We need, 400 times a year, the shaft that links a belt pulley to the plastic stirring rod of a small measuring cell, running at up to 3,000 rpm in acid vapour. Taking the underside of the lower bearing as zero, two ball bearings of 3 mm bore lie at 0 to 3 and 10 to 13 mm, a 9.5 mm long pulley of 3 mm bore stands on the upper one, a lip seal for a 4 mm shaft has its lip, 3.8 mm wide when free, at -7.5, and the rod's end face, with an M3 hole 8.5 deep, belongs at -8.5. The belt pulls with 2 N at 20.25 and slips at 11 mNm; the seal is pushed on from below after the shaft is in its bearings.

Loads are tiny: 11 mNm in the thinnest neck, 2.3 mm, give under 5 MPa. Fits and surfaces decide this piece, so it is turned from bright stainless 316 and then ground where bearings and seal run. 303 would turn faster, but it does not suit the acid vapour: the sulphur that lets it cut freely also lets acid pit it, and the shaft's end below the lip stands in that vapour.

The top 22.5 mm are 3 mm thick and carry both bearings and the whole pulley. At zero the shaft steps out, and the lower bearing's inner ring rests on that step. A grinding wheel cannot leave a sharp corner there, and the ring's own corner may clear a radius of only 0.1 mm, so in a plain corner the ring could be held off the step. The wheel therefore runs out in a groove 0.1 mm deep and 0.5 mm wide in the 3 mm part, right above the step. The lower ring keeps 2.5 mm of its 3 mm seat, and the groove's floor, 2.8 mm thick, is still stouter than the neck.

Below it the shaft is 4 mm for the seal. Both ends of this part taper at 20 degrees to 3.6 mm. That is less than the free lip's 3.8, so the seal slides on from below without its lip being turned over. The full diameter reaches to -7.95, past the lip.

The rod seats on the shoulder at -8.5. Under it a short neck lets the M3 thread run out, and the thread ends 7 mm below the shoulder, inside the rod's hole.

CAD program (CadQuery, mm):

```python
"""Stirrer shaft, of stainless steel 316. The seal runs on its thicker part, which bears under the lower bearing. Both ends of that part taper to less than the lip's bore."""

import math
import cadquery as cq


def tan(a):
    return math.tan(math.radians(a))


HOUSING_H = 13
SHAFT_D = 3
SHAFT_SEAL = (4, 8, 2)
PORT_FLOOR = 8.5
TIP_THREAD = 7
SHAFT_RELIEF = 1.1
RUNOUT_DEEP, RUNOUT_W = 0.1, 0.5  # the grinding wheel runs out in a groove above the step, so that the bearing's ring seats
LIP_LEAD, LIP_LEAD_ANGLE = 0.2, 20
PULLEY_L = 9.5


r, land, top, neck = SHAFT_D / 2, SHAFT_SEAL[0] / 2, HOUSING_H + PULLEY_L, -PORT_FLOOR - SHAFT_RELIEF
tip = -PORT_FLOOR - TIP_THREAD
taper = LIP_LEAD / tan(LIP_LEAD_ANGLE)
shaft = (
    cq.Workplane("XZ")
    .polyline([
        (0, top), (r - 0.3, top), (r, top - 0.3),
        (r, RUNOUT_W), (r - RUNOUT_DEEP, RUNOUT_W), (r - RUNOUT_DEEP, 0),
        (land - LIP_LEAD, 0), (land, -taper), (land, taper - PORT_FLOOR), (land - LIP_LEAD, -PORT_FLOOR),
        (r - 0.35, -PORT_FLOOR), (r - 0.35, neck), (r, neck),
        (r, tip + 0.35), (r - 0.35, tip), (0, tip),
    ])
    .close()
    .revolve(360, (0, 0, 0), (0, 1, 0))
)

result = shaft
```
